A gearmotor drives a vehicle's axle by a roller chain and has to be held above a 40 mm square steel cross tube of the frame; 60 holders are needed a year. From the middle of the tube's top face, the motor's centre is 44 mm rearward and 58.6 up, and the chain runs down from it, leaning 17 degrees rearward, in a plane 28.5 mm outside the motor's face. The motor has a 50 mm pilot and four M6 threads at the corners of a 64 mm square, may be turned to any angle, and must move along the chain to tension it; the chain pulls with 900 N, at peaks 2,650, and its strands run within 33 mm of its centre line.

The chain pulls 28.5 mm outside the motor's face, or 25.5 outside the middle of a 6 mm plate, so the holder is bent sideways: 2,650 x 0.0255 = 68 N m at a peak. I use one flat plate of that thickness, notched to sit on the tube's top and reach down its back, and welded along both. Across the 51 mm between the ends of the welds that makes roughly 220 MPa. The pull also turns the plate in its own plane: the farther strand runs 88 mm from the middle of the welds, and 2,650 x 0.088 = 233 N m adds some 90 MPa at their ends. Together that is roughly 310 MPa, beyond the yield of S235, so I take S355, which leaves about 45 MPa at a peak.

Tension comes from slots, not from an idler. The pilot and the four screws each have a slot along the chain, with 5 mm of travel to tighten and 1.5 to slacken for fitting. The pilot's slot is 50.3 wide and still guides the motor. I turn the screw pattern by 45 degrees to the chain: one screw then lies between the strands and three outside them, so a key reaches all four with the chain on. The laser cuts outline and slots in one go, and nothing is bent.

CAD program (FreeCAD, mm):

```python
"""Rail drive mount. Welded to the top and back of the cross tube; x rearward and y up from the middle of its top face, z outward from the motor's face. Its slots run along the chain and set the tension."""

import math
import FreeCAD as App
import Part
from FreeCAD import Vector

TUBE = 40
TUBE_R = 4
FRAME_Z = 130
FRAME_TOP = FRAME_Z + TUBE
NOSE_Y = 60
DRIVE_PILOT = 50
DRIVE_PITCH = 64
AXLE_YS = (150, 1340)
PILLOW_H = 33.3
PACKER_T = 20
AXLE_DROP = PILLOW_H + PACKER_T
AXLE_Z = FRAME_Z - AXLE_DROP
CHAIN_PITCH = 15.875
CHAIN_SPAN = 10 * CHAIN_PITCH
RAIL_DRIVE_Y = 104
RAIL_DRIVE_Z = AXLE_Z + math.sqrt(CHAIN_SPAN**2 - (AXLE_YS[0] - RAIL_DRIVE_Y) ** 2)
MOUNT_T = 6
CHAIN_SLACKEN = 1.5
CHAIN_TAKE_UP = 5
M6_CLEAR = 6.6


def outline(points):
    """A face through the corners (u, v) or (u, v, radius)."""
    corners = [Vector(p[0], p[1], 0) for p in points]
    ends, arcs = [], []
    for k, (point, here) in enumerate(zip(points, corners)):
        back = (corners[k - 1] - here).normalize()
        on = (corners[(k + 1) % len(points)] - here).normalize()
        r, half = point[2] if len(point) > 2 else 0, back.getAngle(on) / 2
        reach = r / math.tan(half) if r else 0
        start, end = here + back * reach, here + on * reach
        ends.append((start, end))
        if r:
            middle = here + (back + on).normalize() * (r / math.sin(half) - r)
            arcs.append(Part.Arc(start, middle, end).toShape())
        else:
            arcs.append(None)
    edges = []
    for k, arc in enumerate(arcs):
        if arc:
            edges.append(arc)
        edges.append(Part.LineSegment(ends[k][1], ends[(k + 1) % len(ends)][0]).toShape())
    return Part.Face(Part.Wire(edges))


def slot(at, r):
    """A face for a hole of radius r at a point, lengthened along x for the chain's tension."""
    u0, u1 = at.x - CHAIN_SLACKEN, at.x + CHAIN_TAKE_UP
    v0, v1 = at.y - r, at.y + r
    return Part.Face(Part.Wire([
        Part.LineSegment(Vector(u0, v0, 0), Vector(u1, v0, 0)).toShape(),
        Part.Arc(Vector(u1, v0, 0), Vector(u1 + r, at.y, 0), Vector(u1, v1, 0)).toShape(),
        Part.LineSegment(Vector(u1, v1, 0), Vector(u0, v1, 0)).toShape(),
        Part.Arc(Vector(u0, v1, 0), Vector(u0 - r, at.y, 0), Vector(u0, v0, 0)).toShape(),
    ]))


def pair(pitch):
    return -pitch / 2, pitch / 2


DRIVE_SCREWS = [Vector(u, v, 0) for u in pair(DRIVE_PITCH) for v in pair(DRIVE_PITCH)]
CHAIN_ANGLE = math.degrees(math.asin((AXLE_YS[0] - RAIL_DRIVE_Y) / CHAIN_SPAN))
RAIL_SEAT = App.Placement(Vector(RAIL_DRIVE_Y - NOSE_Y, RAIL_DRIVE_Z - FRAME_TOP, 0),
                          App.Rotation(Vector(0, 0, 1), 90 + CHAIN_ANGLE))  # x up the chain
RAIL_DRIVE_TURN = App.Rotation(Vector(0, 0, 1), -135)  # the chain covers none of the motor's screws

x, y, edge, flat = RAIL_SEAT.Base.x, RAIL_SEAT.Base.y, TUBE / 2, TUBE / 2 - TUBE_R
slots = [(Vector(0, 0, 0), DRIVE_PILOT / 2 + 0.15)] + [(RAIL_DRIVE_TURN.multVec(at), M6_CLEAR / 2) for at in DRIVE_SCREWS]
mount = outline([(-flat, 0), (edge, 0), (edge, -edge - flat), (edge + 12, -edge - flat, 6), (x + 58, y - 40, 20), (x + 58, y + 62, 20), (-flat, y + 62, 20)]).extrude(Vector(0, 0, MOUNT_T))
for at, r in slots:
    mount = mount.cut(slot(at, r).extrude(Vector(0, 0, MOUNT_T)).transformed(RAIL_SEAT.toMatrix()))

result = mount
Part.show(result)
```
